- The soft black skin of a padded roll. Two such rolls side by side grip a ring's band, which slides against this skin each time it goes in or out.
- Datum: underside of the foam core z = 0, core centreline y = 0.
- Core as fitted: 15.375 mm wide, 14 mm high, 190 mm long. The crown is an arc that rises 2 mm over the full width; its shoulders are then rounded to R3, and the feet to R1.
- Next rolls: centrelines at y = ±16.375 mm, skins touching.
- A flat card lies under the roll, and both skin and core must be held to it.
- An 8 mm band pushes each flank in by 4 mm, so the flanks must stay free to move right down to the feet.
- The core's cut ends are hidden by other parts.
- 240,000 a year, fitted by hand.

The skin has to stay put when a ring is pulled out, yet leave the flanks loose. I wrap 0.5 mm polyester velvet once round the core and turn both edges in underneath, 5 mm from each side. That leaves a 6.4 mm strip of bare foam along the middle. One band of glue, 9 mm wide, then catches the foam and 1.3 mm of each turn-in and holds all three to the card. Outside it, 3.7 mm of foot on each side is free to give way. That is 0.3 mm less than the widest band needs at the very bottom, so its depth should be tried.

The velvet fills the 0.5 mm on each flank, so neighbouring skins just touch.

The ends need no folding, since other parts hide them. The blank is therefore a die-cut rectangle, 190 mm long, with straight parallel folds only, which keeps the hand work short.

The part in CadQuery (millimetres):

```python
"""Roll cover. Each roll has its own cover. A band of glue along the middle holds the edges of both turn-ins and the foam
between them to the backer, and leaves the flanks free to give way down to their feet."""

import cadquery as cq

LENGTH = 225
WIDTH = 145
VELVET = 0.5
TURN_IN = 5  # of a cover, behind its board or under its roll
WALL = 4
RIM = WALL + 2 * VELVET
BOARD = 1
CARD_PLAY = 1  # a board is shorter than its place; the velvet beyond its ends crushes to fit
COVERED = BOARD + 2 * VELVET
LONG_LINER_L = LENGTH - 2 * RIM
ROOM_L, ROOM_W = LONG_LINER_L - 2 * COVERED, WIDTH - 2 * RIM - 2 * COVERED
BLOCK_W = 10  # of the foam block beyond each end of the rolls
ROLLS = 8
PITCH = ROOM_W / ROLLS
CORE_H = 14
PACKED_W = PITCH - 2 * VELVET  # of the foam in the pack, which so keeps the slots shut
CROWN_RISE, SHOULDER_R = 2, 3
FOOT_R = 1
PACK_L = ROOM_L - 2 * BLOCK_W - CARD_PLAY  # the ends lie under the end strips


def roll(width, length):
    """The foam of one roll: upright flanks, and a crown whose shoulders lead a ring into the slot."""
    half, flank = width / 2, CORE_H - CROWN_RISE
    return (
        cq.Workplane("YZ")
        .moveTo(-half, flank)
        .lineTo(-half, 0)
        .lineTo(half, 0)
        .lineTo(half, flank)
        .threePointArc((0, CORE_H), (-half, flank))
        .close()
        .extrude(length / 2, both=True)
        .edges("|X").edges(">Z").fillet(SHOULDER_R)
        .edges("|X").edges("<Z").fillet(FOOT_R)
    )


filling = roll(PACKED_W, PACK_L)
length = PACK_L

gap = (
    cq.Workplane("YZ")
    .rect(PACKED_W + 2 * VELVET - 2 * TURN_IN, 2 * VELVET)
    .extrude(length / 2, both=True)
)
cloth = filling.faces("|X").shell(VELVET).cut(gap)

result = cloth
```
